When a robot mower docks, a tongue 78 mm wide and 30 mm high comes in at its nose and touches two spring contacts. I need the piece that holds those contacts and shields them. It carries 21 V and 2.5 A, outdoors, in wet grass dust.

Take the tongue's centre line and the seat plane on the chassis as datum. Three chassis posts, 8.5 mm across, for 3.9 mm screws, end in that plane: 33 mm to each side at the tongue's height, and one in the middle, 17 mm higher. The outer two screws also hold the contacts. A contact's foot is 12 mm high and reaches from 18 to 44.5 mm from the middle; its leaf stands 37.5 mm forward of the foot's back. Two 2.2 mm wires come out of the chassis in the middle, 1 mm below the centre line. The bumper can come back to 44 mm ahead of the seat plane. A crooked approach may push 70 N end-on. 30,000 a year.

It has to insulate, hold two leaves in place and survive a crooked tongue. An open box does that, moulded in flame-retardant PA6-GF30, since it carries live contacts.

The back wall is 2.5 mm thick and lies on the three posts; the same outer screws clamp wall and contacts. On a plain floor, nothing would keep a contact from turning with its one screw as that is driven. So the floor has a rib above and below each foot, 1.5 mm high, 20 mm long and with 12.2 mm between the two. Their 0.2 mm of play lets a foot turn by 0.6° at most. Inside, the box is 94 × 46 mm at the back, which leaves 2.5 mm behind each leaf for it to spring outward. It is 42 mm deep, so the leaf ends stay inside and the bumper still clears it by 2 mm.

A 28 × 10 mm slot in the middle lets the wires through and ends 4 mm short of the feet. The walls open by 1° toward the mouth, so the mould draws straight forward without slides. The corners round its floor are rounded to 1.25 mm.

A 70 N push on one side wall acts 15 mm beside its post, where the screw hole leaves 41.6 mm of the back wall's height. The two ribs beside the foot cross this section, and their tops are stretched most. With them the section modulus is 72 mm⁴ / 2.67 mm = 27 mm³: 70 × 15 / 27 = 39 MPa, if the back wall and its ribs bear it alone. A push on the bottom wall is milder. It acts 24 mm below the outer posts, where slot and holes leave 57 mm of the width, or 60 mm³: 70 × 24 / 60 = 28 MPa. Damp flame-retardant PA6-GF30 bears about 80 MPa.

The model, in FreeCAD:

```python
"""Charging socket. The box that takes the dock's tongue.

x points forward and z up; the seat plane is x = 334, the tongue's centre line y = 0, z = 122.
"""

import math
import FreeCAD as App
import Part
from FreeCAD import Vector


def tan(degrees):
    return math.tan(math.radians(degrees))


def rect(u0, u1, v0, v1, r=0):
    return u0, u1, v0, v1, r


CLEAR = 4.4
SOCKET_X, SOCKET_MOUTH, SOCKET = 334, 376, rect(-47, 47, 99, 145, 5)
SOCKET_SCREWS = [(-33, 122), (33, 122), (0, 139)]
RIB_L, RIB_T, RIB_H, RIB_GAP = 20, 1.5, 1.5, 12.2  # the ribs beside a contact's foot, and the room between them


def outline(corners, height, inset=0):
    """A wire of straight lines and tangent arcs. u = y, v = z, height = x"""
    u0, u1, v0, v1, r = corners
    u0, u1, v0, v1 = u0 + inset, u1 - inset, v0 + inset, v1 - inset
    if not r:
        spots = [(u0, v0), (u1, v0), (u1, v1), (u0, v1), (u0, v0)]
        return Part.makePolygon([Vector(height, u, v) for u, v in spots])
    r -= inset
    centres = [(u1 - r, v0 + r, -90), (u1 - r, v1 - r, 0), (u0 + r, v1 - r, 90), (u0 + r, v0 + r, 180)]
    arcs = []
    for u, v, start in centres:
        angles = [math.radians(start + turn) for turn in (0, 45, 90)]
        arcs.append([Vector(height, u + r * math.cos(a), v + r * math.sin(a)) for a in angles])
    edges = []
    for arc, following in zip(arcs, arcs[1:] + arcs[:1]):
        edges.append(Part.Arc(*arc).toShape())
        edges.append(Part.LineSegment(arc[-1], following[0]).toShape())
    return Part.Wire(edges)


def prism(corners, start, end, draft=0, inset=0):
    """An outline drawn out from start to end, narrowing on the way by the draft."""
    if not draft:
        return Part.Face(outline(corners, start, inset)).extrude(Vector(end - start, 0, 0))
    end_inset = inset + abs(end - start) * tan(draft)
    return Part.makeLoft([outline(corners, start, inset), outline(corners, end, end_inset)], True, True)


def edges_at(shape, x):
    """The edges that lie around the level x."""
    return [e for e in shape.Edges if abs(e.CenterOfMass.x - x) < 1e-3]


socket = prism(SOCKET, SOCKET_X, SOCKET_MOUTH, -1, -2.5)
socket = socket.cut(prism(SOCKET, SOCKET_X + 2.5, SOCKET_MOUTH, -1))
socket = socket.makeFillet(1.25, edges_at(socket, SOCKET_X + 2.5))
socket = socket.makeFillet(1.25 + 2.5, edges_at(socket, SOCKET_X))

# a rib above and below each contact's foot keeps it from turning with its screw
ribs = [prism(rect(y - RIB_L / 2, y + RIB_L / 2, v, v + RIB_T), SOCKET_X + 2, SOCKET_X + 2.5 + RIB_H, 1)
        for y, z in SOCKET_SCREWS[:2] for v in (z - RIB_GAP / 2 - RIB_T, z + RIB_GAP / 2)]
socket = socket.multiFuse(ribs)

for y, z in SOCKET_SCREWS:
    socket = socket.cut(Part.makeCylinder(CLEAR / 2, 2.5, Vector(SOCKET_X, y, z), Vector(1, 0, 0)))
socket = socket.cut(prism(rect(-14, 14, 117, 127, 4), SOCKET_X, SOCKET_X + 2.5))

result = socket
Part.show(result)
```
